A toy senses a waving hand with 940 nm infrared light, sent out through two small black rings in its chest. Design the window that closes one ring: it must pass that light, look black from outside and keep fingers and dust out.

Datum is the ring's front edge. The bore is 4 mm across and 1.6 mm deep, with a 0.3 mm chamfer at its mouth. It ends on a flat seat with a light hole of 2.9 mm in the middle. The window goes in from the front and must not stand out of the ring, so that nothing can catch it. It carries no load beyond a fingertip. Two per toy, 200,000 a year.

Polycarbonate dyed to pass infrared and stop visible light does both optical jobs in one piece, and injection moulding suits a part this small at 200,000 a year.

The disc is 3.96 mm across, which leaves 0.02 mm a side in the bore, and is glued on its seat. There is no room for a snap in a 4 mm ring. It is 1.5 mm thick in the middle, so its crown stays 0.1 mm below the ring's edge, and it domes down to 1.1 mm at the rim.

One side has a flat, 0.5 mm deep. The gate is there, and its stub stays within the round bore. The flat lies 1.48 mm from the centre and the light hole's edge 1.45 mm, so the hole is still covered.

The part in FreeCAD (millimetres):

```python
"""Emitter window. The origin is the middle of its back face, on the seat 1.6 mm behind the ring's front edge; z points out of the ring."""

import FreeCAD as App
import Part
from FreeCAD import Vector

EMITTER_D = 6
RING_WALL = 1
LENS_T = 1.5
LENS_FLAT = 0.5

d = EMITTER_D

r = d / 2 - RING_WALL - 0.02
dome_r = (r**2 + 0.4**2) / (2 * 0.4)
dome = Part.makeSphere(dome_r, Vector(0, 0, LENS_T - dome_r))
lens = Part.makeCylinder(r, LENS_T + 1).common(dome)
lens = lens.cut(Part.makeBox(d - (r - LENS_FLAT), 2 * r, LENS_T, Vector(r - LENS_FLAT, -r, 0)))

result = lens
Part.show(result)
```
